Needed: 300 plates a year that close the driven end of a wet scrubbing deck and carry its 5 kg, 180 mm long motor. From the roller's axis, ahead and up, the motor's axis is at (−39, 150.5) and must slide 8 mm toward the roller and 3 mm away; it has a 42 mm register and four M6 threads on a 72 mm circle. The roller's bearing holder has a 42 mm spigot and three M5 screws on a 58 mm circle, the first straight up; a belt guard takes M5 screws at (−73, 55) and (37, 85), a 12 mm spray pipe passes at (67, 73), and a 20 mm magnet sits at (−153, 25). The deck's 2 mm sheet spans −213 to 87 and −46 to 96, a 15 × 8 mm bar meets the plate near (−85, −30), the belt, 23 mm from the plate's middle on the side away from the motor, pulls with up to 314 N, and the floor is 75 mm below the axis.

Everything that must line up at this end lies in one plane, so one flat plate can hold it all. I laser cut it from 5 mm stainless steel, which stands water and detergent and can be welded to the deck's sheet. The laser cuts the bearing's hole and the motor's slots in one setting, so they stay in line.

The plate overlaps the sheet by 4 mm at front, rear and top, as a ledge for the weld. Its lower edge is 25 mm above the floor. A tongue 108 mm wide rises to carry the motor. The motor's weight, 90 mm out, bends it with 4,400 N mm; beside the bore and screw slots about 60 mm of width remains, so 4,400 / (60 × 25 / 6) = 18 MPa. The belt runs on the plate's other side, 23 mm from its middle, and bends the tongue back with up to 314 × 23 = 7,200 N mm. That leaves 2,800 N mm, or 11 MPa, so the 18 MPa with a slack belt is the worst, and the steel yields only at about 200 MPa.

The motor's bore and its four screw holes are slots 11 mm longer than they are wide, in line with the roller. Moving in lets the belt slip on; moving out tightens it. The five M5 holes are tapped in the plate.

The model, in CadQuery:

```python
"""Drive end plate. x runs ahead, and z up from the floor; the roller's axis, from which the brief measures, lies at x = 375, z = 75."""

import math
import cadquery as cq

ROLLER = (375, 75)
ROLLER_MOTOR = (336, 225.5)
DECK_X = (161, 463)
DECK_LOW = 28
DECK_TOP = 171
END_T = 5
BELT_SLACK, BELT_TAKE_UP = 8, 3  # how far the motor slides toward the roller, and away from it
SPRAY_BAR = (442, 148)


def sin(a):
    return math.sin(math.radians(a))


def cos(a):
    return math.cos(math.radians(a))


def ring_of(r, count, start=0.0, centre=(0, 0)):
    return [(centre[0] + r * cos(start + 360 * k / count), centre[1] + r * sin(start + 360 * k / count)) for k in range(count)]


def side_plate(t, corners, *drilled):
    """An upright plate in the XZ plane, centred on y = 0, through corners (x, z, radius); drilled: (diameter, points)."""
    plate = cq.Workplane("XZ").polyline([(u, v) for u, v, r in corners]).close().extrude(t / 2, both=True)
    for u, v, r in corners:
        plate = plate.edges(cq.selectors.NearestToPointSelector((u, 0, v))).fillet(r)
    for d, points in drilled:
        plate = plate.cut(cq.Workplane("XZ").pushPoints(points).circle(d / 2).extrude(t, both=True))
    return plate


BEARING_SCREWS = ring_of(29, 3, 90, ROLLER)
BELT_LEAN = math.degrees(math.atan2(ROLLER[0] - ROLLER_MOTOR[0], ROLLER_MOTOR[1] - ROLLER[1]))
MOTOR_SCREWS = ring_of(36, 4, 45 + BELT_LEAN, ROLLER_MOTOR)
BELT_COVER_SCREWS = [(302, 130), (412, 160)]
BIN_MAGNET = (222, 100)

(x, z), away = ROLLER_MOTOR, (-sin(BELT_LEAN), cos(BELT_LEAN))
x0, x1, y0 = DECK_X[0] - 3, DECK_X[1] + 3, DECK_LOW - 3
p = side_plate(
    END_T,
    [(x0, y0, 5), (x1, y0, 20), (x1, DECK_TOP + 4, 8), (x + 54, DECK_TOP + 4, 6), (x + 54, z + 54, 40), (x - 54, z + 54, 40), (x - 54, DECK_TOP + 4, 6), (x0, DECK_TOP + 4, 5)],
    (42.3, [ROLLER]), (5, BEARING_SCREWS + BELT_COVER_SCREWS), (12.2, [SPRAY_BAR]), (20.2, [BIN_MAGNET]),
)

# the motor slides toward the roller to take the belt, and away to tighten it
shift = (BELT_TAKE_UP - BELT_SLACK) / 2
for d, points in ((42.3, [ROLLER_MOTOR]), (6.6, MOTOR_SCREWS)):
    p = p.cut(
        cq.Workplane("XZ")
        .pushPoints([(q[0] + away[0] * shift, q[1] + away[1] * shift) for q in points])
        .slot2D(BELT_SLACK + BELT_TAKE_UP + d, d, 90 + BELT_LEAN)
        .extrude(END_T, both=True)
    )

result = p
```
